- Drive wheel of a 440 g classroom robot; 200 a year.
- Datum: the servo horn's outer face, on the axis. Distances run inboard from it.
- Horn: disc of 21 mm diameter, 0 to 2.2; boss of 9 mm diameter to 7.0; behind the disc, four ribs in a cross, 1.4 wide and 1.6 deep, reaching 9.5 mm radius. It enters from outboard and may be glued.
- The servo's fixed collar begins at 8.2.
- The axis stands 36.5 mm above the floor.
- It carries 1.7 N, turns at up to 62 rpm, and may be held fast by a pupil while the servo stalls at 0.34 N·m.
- Smooth indoor floors.

The stalled servo is the load that counts, and the horn's ribs take it. The hub has a matching cross of slots: 340 N·mm on four ribs at about 7 mm radius is 12 N each, under 2 MPa on the plastic. Glue then only has to keep the horn in its pocket, 2.2 mm deep, where it sits flush.

The wheel is 7.2 mm wide, which leaves 1 mm to the servo's collar. Three spokes, 4.8 mm thick, narrow from the hub to about 4.5 mm near the rim. Each sees 3 N at stall and is bent to under 2 MPa halfway along.

It is filament-printed in PLA on its inner face, with the horn pocket up, so nothing needs support. A 0.6 mm chamfer at the bed edge keeps the first layer's bulge off the tread. The rim is bare, with a shallow groove 3 mm wide, and grips smooth floors only moderately.

The part in FreeCAD (millimetres):

```python
"""Wheel, its axis on z and its inner face on z = 0.

The brief's datum, the horn's outer face, is at z = 7.2; the brief's distances run down from there.
"""

import FreeCAD as App
import Part
from FreeCAD import Vector

GAP = 0.2  # added to the slots' width, depth and reach, as play for the horn's ribs
WHEEL_R, WHEEL_W, RIM_IN, RIM_EDGE = 36.5, 7.2, 31.2, 1
GROOVE_W, GROOVE_D = 3, 0.7
HUB_R, HUB_W, HUB_BORE = 13.4, 7.2, 9.6
SPOKES, SPOKE_T, SPOKE_EDGE = 3, 4.8, 1.2
SPOKE_SIDE = [(11, 5.8), (21, 2.9), (32, 2.4)]  # radius, half width
HORN_D = 21
HORN_T = 2.2
HORN_RIB = (1.4, 1.6, 9.5)  # width, depth and reach of the four ribs that key it to the hub


def rings(shape, radius, z):
    """The circular edges of a shape that have this radius and height."""
    return [e for e in shape.Edges if isinstance(e.Curve, Part.Circle)
            and abs(e.Curve.Radius - radius) < 1e-4 and abs(e.Curve.Center.z - z) < 1e-4]


mid = WHEEL_W / 2
rib_w, rib_d, rib_r = HORN_RIB

left = [Vector(r, w, 0) for r, w in SPOKE_SIDE]
right = [Vector(r, -w, 0) for r, w in SPOKE_SIDE]
profile = Part.Wire([
    Part.Arc(*right).toShape(),
    Part.LineSegment(right[-1], left[-1]).toShape(),
    Part.Arc(*left[::-1]).toShape(),
    Part.LineSegment(left[0], right[0]).toShape(),
])
spoke = Part.Face(profile).extrude(Vector(0, 0, SPOKE_T))
spoke = spoke.makeFillet(SPOKE_EDGE, [e for e in spoke.Edges if isinstance(e.Curve, Part.Circle)
                                      and e.CenterOfMass.z > SPOKE_T - 0.01])

rim = Part.makeCylinder(WHEEL_R, WHEEL_W).cut(Part.makeCylinder(RIM_IN, WHEEL_W))
rim = rim.makeFillet(RIM_EDGE, rings(rim, RIM_IN, WHEEL_W) + rings(rim, WHEEL_R, WHEEL_W))
rim = rim.makeChamfer(0.6, rings(rim, WHEEL_R, 0))
groove_r = (GROOVE_W ** 2 / 4 + GROOVE_D ** 2) / (2 * GROOVE_D)
rim = rim.cut(Part.makeTorus(WHEEL_R - GROOVE_D + groove_r, groove_r, Vector(0, 0, mid)))

seat = HUB_W - HORN_T
hub = Part.makeCylinder(HUB_R, HUB_W)
hub = hub.cut(Part.makeCylinder(HUB_BORE / 2, HUB_W))
hub = hub.cut(Part.makeCylinder(HORN_D / 2 + 0.1, HORN_T, Vector(0, 0, seat)))
hub = hub.makeFillet(RIM_EDGE, rings(hub, HUB_R, HUB_W))
hub = hub.makeChamfer(0.3, rings(hub, HORN_D / 2 + 0.1, HUB_W))

spokes = [spoke.rotated(Vector(0, 0, 0), Vector(0, 0, 1), i * 360 / SPOKES) for i in range(SPOKES)]
wheel = rim.multiFuse([hub] + spokes).removeSplitter()

slot = Part.makeBox(2 * (rib_r + GAP), rib_w + GAP, rib_d + GAP,
                    Vector(-rib_r - GAP, -(rib_w + GAP) / 2, seat - rib_d - GAP))
for angle in (0, 90):
    wheel = wheel.cut(slot.rotated(Vector(0, 0, 0), Vector(0, 0, 1), angle))

result = wheel.removeSplitter()
Part.show(result)
```
